Right rear quarter of a drone's hollow ring wing, outside radius 350 mm. Datum: ground under the ring's centre; x right, y aft, z up.

- Sections at beam/midway/tail: chord 60/72/87, depth 18/19/20, mid-chord height 165/206/231, outer edge tilted −3.5/−10/−13°.
- Joints: 6 × 40 tubes at radii 305 and 335, both ends.
- Tilt rod of a tail pod, 4 mm: on the line from (288, 310, 135) to its end at (151, 234, 211); level M2 cross screw 3.5 from that end. A hard landing puts 13 N downward on it, acting 25 from the line's start.
- Hollow hull spigot, 14 mm: from above at (15, 288), leaning 5° forward, ending 4.5 above the chord; the camera's lead continues downward. The hull is glued to the top skin round it.
- Fin key, 4 × 4 × 8: (336, 96, 174), 24° aft of x. The fin's fairing is glued to the rim there, between 7° and 35° behind the beam.
- Wire socket, 11 × 5.5 × 7: underside at (128, 262), leaning 50° toward the beam. Its harness runs to the spigot, and has an XT30 plug, 10 × 5 × 9, at the hull's end.
- Camera-hood screw, 2.2 mm: upward at (17, 312, 215).

Landing brings 100 N a foot. Sun heats it to 65 °C. 40 a year.

Most of these interfaces sit inside or under a thin skin, so I print the quarter in PA12 with all of them built in, and paint it. The skin is 0.8 mm. From 50° behind the beam the top skin thickens to 1.6 mm at the tail, because landing squeezes it there. A windowed 0.8 mm web at radius 320 and two 1 mm ribs hold the skins apart.

The rod's lug is 9.5 mm across and 17 mm long, on an 8 mm thick post that runs up to the top skin, so the rod's moment reaches both skins. That moment is 13 × 0.9 × 140 = 1,640 N mm, and presses the bore's ends with about 8.5 MPa. The cross screw sits at the far end, where the rod bends least. PA12 prints only to about 0.2 mm, so in a bore printed at 4 mm the rod would jam or rattle. The bore is therefore printed at 3.6 mm and the cross hole at 1.7, and they are reamed to 4 mm and drilled to 2.1 after printing.

The wire socket's pocket opens into the ring, so the harness can be drawn through with its plug on. Holes in ribs and end faces let the powder out. The 3 mm hole in the underside, 64° behind the beam, can't drain the quarter: the hollow falls forward, and its lowest place, at the beam, lies 66 mm below that hole. Ribs and web hold water back too, so the underside has six more 3 mm holes: at radii 314 and 326, on either side of the web, just behind the beam joint and just behind each rib.

CAD program (CadQuery, mm):

```python
"""Ring rear right."""

import math
import cadquery as cq

WALL = 0.8  # of all shells
RIB = 1.0  # ribs and frames
SEAT_GAP = 0.2  # glue line round tubes and tenons in printed sockets
FAR = 500  # beyond every piece
VENT_D = 6  # lets the powder out of hollows
CLEAR = {2: 2.4, 3: 3.4}  # clearance holes
JOINER_D = 6
JOINER_L = 40
RING_R = 350
RING_CHORD = (102, 60, 87)
RING_HEIGHT = (156, 165, 231)
RING_DEPTH = (19, 18, 20)
RING_SLOPE = (6.5, -3.5, -13)  # outer edge up
RING_EDGE = 0.02  # of the chord, solid at both edges
RING_ROOT_AT, RING_ROOT_WALL = 140, 1.6  # a landing squeezes the top skin, which thickens from that angle to the tail
RING_END = 0.2  # degrees taken by the end ribs: the ring is in four quarters to fit the printer
RING_TURN = 4  # each quarter is drawn turned by so much, as it lies in the printer
RING_RIBS = (14, 26, 60, 116, 146)
SPAR_R, JOINER_R = 320, (305, 335)
SPAR_WINDOWS, SPAR_WINDOW = 12, (9, 30)  # places in a quarter, of which those at its ends and at ribs stay closed
DUCT_R, DUCT_IN, DUCT_D = 288, 177, 12  # the pods' leads run inside the ring, from the tail to a socket beside each lug
DUCT_SPIGOT_D, DUCT_SPIGOT = 14, (4.5, 13)  # they enter through two hollow spigots, which locate the hull; heights over the chord
RIM_KEY_AT, RIM_KEY = 106, (4, 4, 8)  # angle; depth, width and height of the key that locates a fairing on the rim
POD_SOCKET = (11, 5.5, 7)  # eight ways at 2 mm
POD_SOCKET_AT, POD_SOCKET_SLANT, POD_SOCKET_SUNK = (154, 292), 50, 4.5  # angle and radius; it leans toward the pod
DRAIN_AT, DRAIN_D = (154, 278), 3  # angle and radius; diameter
LOW_DRAIN_AT, LOW_DRAIN_R = (90.8, 116.8, 146.8), (314, 326)  # the low end of each bay: just behind beam joint and ribs, on either side of the web
MAST_LEAN = 5  # degrees that the hull's spigot leans forward
XT30 = (10, 5, 9)
HOOD_AT = (0, 312, 215)
HOOD_SCREWS = 34
FAIRING_SEAT = (92, 136)  # angles between which the fairing is cut to fit the rim; the key points along their middle
POD_AT = (288, 310, 135)
POD_SWEEP, ROD_DROP = 29, 26  # with these the rod runs aft as much as it falls, and the thrust swings from upward to forward
ROD_D = 4
LUG_D, LUG_SPAN, LUG_SCREW, LUG_POST_T = 9.5, (157, 174), 170.5, 8  # the screw lies at the far end, where the rod bends least
LUG_BORE, CROSS_HOLE = 3.6, 1.7  # printed under size: reamed to 4 for the rod, and drilled to 2.1, close on its M2 cross screw, against backlash
TAPPING_PILOT, TAPPING_BOSS, TAPPING_DEPTH = 1.75, 5.5, 9  # for 2.2 mm screws
ROD = cq.Location((0, 0, 0), (0, 1, 0), ROD_DROP - 90) * cq.Location((0, 0, 0), (0, 0, 1), 180)  # in a pod's frame: z along the rod, x down, square to it
UP = (True, True, False)


def sin(a):
    return math.sin(math.radians(a))


def cos(a):
    return math.cos(math.radians(a))


def tan(a):
    return math.tan(math.radians(a))


def box(x, y, z, centered=True):
    return cq.Workplane().box(x, y, z, centered=centered)


def rod(diameter, length):
    """A cylinder that stands on the origin, or hangs from it if length is negative."""
    return cq.Workplane().circle(diameter / 2).extrude(length)


def centred_rod(diameter, length):
    return cq.Workplane().cylinder(length, diameter / 2)


def at(places, tool):
    """Copies of a tool at all places."""
    return cq.Workplane().newObject([tool.val().moved(place) for place in places])


def oval(centre, along, across):
    """A smooth closed outline with the half axes along and across.
    Its quarters meet at slightly unlike speeds, so that a loft joins quarter to quarter."""
    point = lambda a: centre + along * cos(a) + across * sin(a)
    way = lambda a: (point(a + 0.01) - point(a - 0.01)) * (22.5 / 0.02)
    edges = [
        cq.Edge.makeSpline(
            [point(a + 22.5 * k) for k in range(5)],
            tangents=[way(a), way(a + 90) * 1.001],
            parameters=list(range(5)),
            scale=False,
        )
        for a in (0, 90, 180, 270)
    ]
    return cq.Wire.assembleEdges(edges)


def around(values, angle):
    """The value at an angle, on a cosine curve through those at nose, beam and tail."""
    nose, beam, tail = values
    return (nose + 2 * beam + tail) / 4 + (nose - tail) / 2 * cos(angle) + (nose - 2 * beam + tail) / 4 * cos(2 * angle)


def ring_point(angle, radius, up=0.0):
    """A point on the ring's chord line, or above it."""
    from_middle = radius - RING_R + around(RING_CHORD, angle) / 2
    return cq.Vector(radius * sin(angle), -radius * cos(angle), around(RING_HEIGHT, angle) + from_middle * tan(around(RING_SLOPE, angle)) + up)


def ring_place(angle, radius):
    """Across the ring at that point: z runs round it, y up."""
    way = ring_point(angle + 1, SPAR_R) - ring_point(angle - 1, SPAR_R)
    way = cq.Vector(cos(angle), sin(angle), way.z / math.hypot(way.x, way.y))
    return cq.Location(cq.Plane(ring_point(angle, radius), cq.Vector(-sin(angle), cos(angle), 0), way))


def ring_stations(start, end):
    steps = max(round((end - start) / 10), 4)
    return [start + (end - start) * k / steps for k in range(steps + 1)]


def ring_section(angle, edge=0.0, above=0.0, below=0.0):
    """The ring's outline at an angle, grown at its edges, above and below."""
    centre, lift = ring_point(angle, RING_R - around(RING_CHORD, angle) / 2), cq.Vector(0, 0, (above - below) / 2)
    return oval(centre + lift, ring_point(angle, RING_R + edge) - centre, cq.Vector(0, 0, (around(RING_DEPTH, angle) + above + below) / 2))


def ring_skin(start, end):
    """The ring between two angles."""
    return cq.Workplane(obj=cq.Solid.makeLoft([ring_section(angle) for angle in ring_stations(start, end)]))


def ring_room(start, end):
    """The room inside the ring's skin."""
    more = lambda angle: (RING_ROOT_WALL - WALL) * max(angle - RING_ROOT_AT, 0) / (180 - RING_ROOT_AT)
    sections = [
        ring_section(angle, -RING_EDGE * around(RING_CHORD, angle) - more(angle) / 2, -WALL - more(angle), -WALL)
        for angle in ring_stations(start, end)
    ]
    return cq.Workplane(obj=cq.Solid.makeLoft(sections))


def ring_face(angle, radius, side):
    """A point on the ring's upper (1) or lower (-1) face."""
    across = 1 + 2 * (radius - RING_R) / around(RING_CHORD, angle)
    return ring_point(angle, radius, side * around(RING_DEPTH, angle) / 2 * math.sqrt(1 - across ** 2))


def pod_place():
    """Frame of the right pod."""
    return cq.Location(POD_AT, (0, 0, 1), POD_SWEEP)


def ring_joiners(angle):
    return [ring_place(angle, radius) for radius in JOINER_R]


def joiner_bosses(places):
    """Sleeves round joiner tubes, each on a web along its place's y."""
    boss = centred_rod(JOINER_D + 2 * (SEAT_GAP + WALL), JOINER_L + 2 * (RIB + SEAT_GAP)).union(box(WALL, 5 * JOINER_D, JOINER_L))
    return at(places, boss)


def ring_quarter(start, inside):
    """A hollow quarter of the right side, with its spar web, ribs and joiner sleeves."""
    end, ribs = start + 90, [angle for angle in RING_RIBS if start < angle < start + 90]
    joiners = ring_joiners(start) + ring_joiners(end)
    windows = [start + (k + 0.5) * 90 / SPAR_WINDOWS for k in range(1, SPAR_WINDOWS - 1)]
    open_windows = [ring_place(angle, SPAR_R) for angle in windows if all(abs(angle - rib) > 3 for rib in ribs)]
    spar = sleeve(2 * SPAR_R + WALL, 2 * SPAR_R - WALL, FAR).cut(at(open_windows, box(VENT_D, *SPAR_WINDOW)))
    room = (
        ring_room(start + RING_END, end - RING_END)
        .cut(spar)
        .cut(at([ring_place(angle, SPAR_R) for angle in ribs], box(2 * max(RING_CHORD), 2 * max(RING_DEPTH), RIB)))
        .cut(joiner_bosses(joiners))
        .cut(inside)
    )
    vents = [ring_place(angle, radius) for angle in ribs for radius in JOINER_R] + [ring_place(angle, SPAR_R) for angle in (start, end)]
    return (
        ring_skin(start, end)
        .cut(room)
        .cut(at(joiners, centred_rod(JOINER_D + 2 * SEAT_GAP, JOINER_L + 2 * SEAT_GAP)))
        .cut(at(vents, centred_rod(2 * VENT_D * 0.8, 2 * VENT_D)))
    )


def lug_screw():
    """Seat of the screw that pins a tilt rod in its lug; z points forward, out of the lug."""
    return pod_place() * ROD * cq.Location((0, LUG_D / 2 - 0.75, LUG_SCREW)) * cq.Location((0, 0, 0), (1, 0, 0), -90)


def pod_socket():
    """Face of a pod's socket, sunk into the ring's underside: z points out, x across the ring."""
    angle, radius = POD_SOCKET_AT
    onward = (ring_face(angle - 1, radius, -1) - ring_face(angle + 1, radius, -1)).normalized()
    outward = (ring_face(angle, radius + 1, -1) - ring_face(angle, radius - 1, -1)).normalized()
    down = outward.cross(onward).normalized()
    way = down * cos(POD_SOCKET_SLANT) + onward * sin(POD_SOCKET_SLANT)
    face = cq.Plane(ring_face(angle, radius, -1), onward.cross(down), way)
    return cq.Location(face) * cq.Location((0, 0, -POD_SOCKET_SUNK))


def duct_mouth():
    """On the ring's chord, under a spigot of the hull; z runs up along the spigot."""
    return cq.Location(ring_point(DUCT_IN, DUCT_R), cq.Vector(1, 0, 0), MAST_LEAN)


def rim_key():
    """On the ring's right edge; x points the way that the fairing comes from."""
    return cq.Location(ring_point(RIM_KEY_AT, RING_R), cq.Vector(0, 0, 1), sum(FAIRING_SEAT) / 2 - 90)


def hood_screw():
    return cq.Location((HOOD_AT[0] + HOOD_SCREWS / 2, HOOD_AT[1], HOOD_AT[2]))


def make_ring_rear_right():
    lug = pod_place() * ROD * cq.Location((0, 0, sum(LUG_SPAN) / 2))
    length, pocket = LUG_SPAN[1] - LUG_SPAN[0], [size + 2 * SEAT_GAP for size in POD_SOCKET[:2]]

    def post(height):
        return cq.Workplane("XY", origin=lug.toTuple()[0]).slot2D(length - 1, LUG_POST_T, POD_SWEEP).extrude(height)

    socket_floor = pod_socket() * cq.Location((0, 0, -POD_SOCKET[2]))
    inside = (
        post(FAR)  # the lug's post goes on to the upper skin
        .union(at([socket_floor * cq.Location((0, 0, -RIB))], box(pocket[0] + 2 * RIB, pocket[1] + 2 * RIB, 4 * POD_SOCKET[2], UP)))
        .union(at([duct_mouth() * cq.Location((0, 0, DUCT_SPIGOT[0]))], rod(DUCT_SPIGOT_D + 2 * (SEAT_GAP + RING_ROOT_WALL), DUCT_D)))
        .union(at([rim_key()], box(2 * RIM_KEY[0] + 4 * RIB, RIM_KEY[1] + 3 * RIB, FAR)))
        .union(at([hood_screw()], rod(TAPPING_BOSS, TAPPING_DEPTH + RIB)))
    )
    hanger = at([lug], centred_rod(LUG_D, length).edges("%CIRCLE").chamfer(1)).union(post(1.4 * LUG_D))
    drains = [ring_point(*DRAIN_AT)] + [ring_point(angle, radius) for angle in LOW_DRAIN_AT for radius in LOW_DRAIN_R]
    return (
        ring_quarter(90, inside)
        .union(hanger)
        .cut(at([lug], centred_rod(LUG_BORE, length + ROD_D)))
        .cut(at([lug_screw()], rod(2 * CLEAR[2], LUG_D)))
        .cut(at([lug_screw()], rod(CROSS_HOLE, -LUG_D)))
        .cut(at([duct_mouth()], rod(DUCT_SPIGOT_D + 2 * SEAT_GAP, 2 * DUCT_D)))
        .cut(at([duct_mouth()], rod(VENT_D, -2 * DUCT_D)))  # for the camera's lead
        .cut(at([socket_floor], box(*pocket, 4 * POD_SOCKET[2], UP)))
        .cut(at([socket_floor], box(XT30[0] + 2 * SEAT_GAP, pocket[1], 3 * RIB)))  # the harness is drawn in here, with its plugs on
        .cut(at([cq.Location(drain) for drain in drains], rod(DRAIN_D, -DUCT_D)))
        .cut(at([rim_key()], box(2 * (RIM_KEY[0] + SEAT_GAP), RIM_KEY[1] + 2 * SEAT_GAP, 2 * RIM_KEY[2])))
        .union(at([hood_screw()], rod(TAPPING_BOSS, TAPPING_DEPTH - RIB)))
        .cut(at([hood_screw()], rod(TAPPING_PILOT, TAPPING_DEPTH)))
        .rotate((0, 0, 0), (0, 0, 1), -RING_TURN)
    )


def sleeve(outside, bore, length):
    return cq.Workplane().circle(outside / 2).circle(bore / 2).extrude(length)


result = make_ring_rear_right()
```
